Beside the index and little knuckles of a prosthetic hand, a strip of the cast palm stays in view when the fingers open. Please design a removable trim piece for it, the same for both sides. It should match the bare steel knuckle parts next to it. It carries no load.

Measured from the M1.6 threaded hole in the flat strip:
- 2.5 mm free to either side, between the knuckle's foot and the palm's side wall
- 7 mm free toward the wrist
- 2.8 mm free toward the fingertips, where the finger's hinge turns

Nothing may stand up that could catch a sleeve. Dry indoor and outdoor use. Quantity: 2,000 a year.

With no load to carry, this is a flat plate laser cut from stainless sheet, which matches the knuckle parts without plating.

It is 8.2 × 4.8 mm: 6 mm from the hole toward the wrist, 2.2 mm toward the fingers and 2.4 mm to each side. That fits the strip with a little air all round. The same outline serves both sides, because it is symmetrical about its long axis.

The sheet is 1.2 mm thick. The countersink for the M1.6 screw is Ø3.6 (+0.1), about 0.9 mm deep. A standard countersunk head (ISO 7046) is up to 1 mm high, on a cone that would reach Ø3.6 at its top, so in a countersink of only Ø3.1 it would stand up to 0.25 mm proud, where a sleeve can catch. At Ø3.6 the head lies flush, and some 0.3 mm of full hole remains under it. Corners have a 0.6 mm radius, so they do not catch cloth.

CAD program (build123d, mm):

```python
"""Edge plate."""

import cmath
import math
from build123d import *

PLATE_T = 1.2
SUB = Mode.SUBTRACT


def xy(p):
    return p.real, p.imag


def filled(edges, plane):
    face = Face(Wire(edges))
    return plane * (face if face.normal_at().Z > 0 else -face)


def outline(corners, plane=Plane.XY):
    """A polygon of corners (x, y) or (x, y, radius)."""
    points, turns, edges = [complex(*c[:2]) for c in corners], [], []
    for k, (p, corner) in enumerate(zip(points, corners)):
        if len(corner) == 2:
            turns.append((p, None, p))
            continue
        back, on = ((q - p) / abs(q - p) for q in (points[k - 1], points[(k + 1) % len(points)]))
        half = abs(cmath.phase(on / back)) / 2
        leg, sag = corner[2] / math.tan(half), corner[2] / math.sin(half) - corner[2]
        turns.append((p + back * leg, p + (back + on) / abs(back + on) * sag, p + on * leg))
    for (a, mid, b), following in zip(turns, turns[1:] + turns[:1]):
        if mid is not None:
            edges.append(Edge.make_three_point_arc(xy(a), xy(mid), xy(b)))
        if abs(following[0] - b) > 1e-6:
            edges.append(Edge.make_line(xy(b), xy(following[0])))
    return filled(edges, plane)


def oblong(x0, x1, y0, y1, plane=Plane.XY, radius=0):
    return outline([(*p, radius) if radius else p for p in ((x0, y0), (x1, y0), (x1, y1), (x0, y1))], plane)


Z = Vector(0, 0, 1)


def hole(at, along, d, depth, **more):
    return {"at": [round(v, 3) for v in Vector(at)], "along": [round(v, 5) + 0 for v in along], "d": d, "depth": round(depth, 2), **more}


def bores(holes):
    """The room that drills, reamers, taps and countersinks leave."""
    rooms = []
    for h in holes:
        r, wide = h["d"] / 2, h.get("ream", h.get("tap", h["d"])) / 2
        full, mouth = h["depth"] - 0.6 * r, h.get("countersink", 0) / 2
        reach = h.get("tap_depth", full - 0.5)
        start = [(mouth, -0.01), (wide, mouth - wide)] if mouth else [(wide, -0.01)]
        points = [(0, -0.01), *start, *([(wide, reach), (r, reach)] if wide > r else []), (r, full), (0, h["depth"])]
        rooms.append(Plane(h["at"], z_dir=h["along"]).location * Solid.revolve(outline(points, Plane.XZ), 360, Axis.Z))
    return rooms


# The cone of an M1.6 head would reach 3.6 at its top; a smaller countersink leaves the head proud
EDGE_PLATE_HOLES = [hole((0, 0, PLATE_T), -Z, 1.8, 2.5, countersink=3.6)]


def edge_plate_outline():
    return oblong(-6, 2.2, -2.4, 2.4, radius=0.6)


with BuildPart() as part:
    extrude(edge_plate_outline(), PLATE_T)
    add(bores(EDGE_PLATE_HOLES), mode=SUB)

result = part.part
```
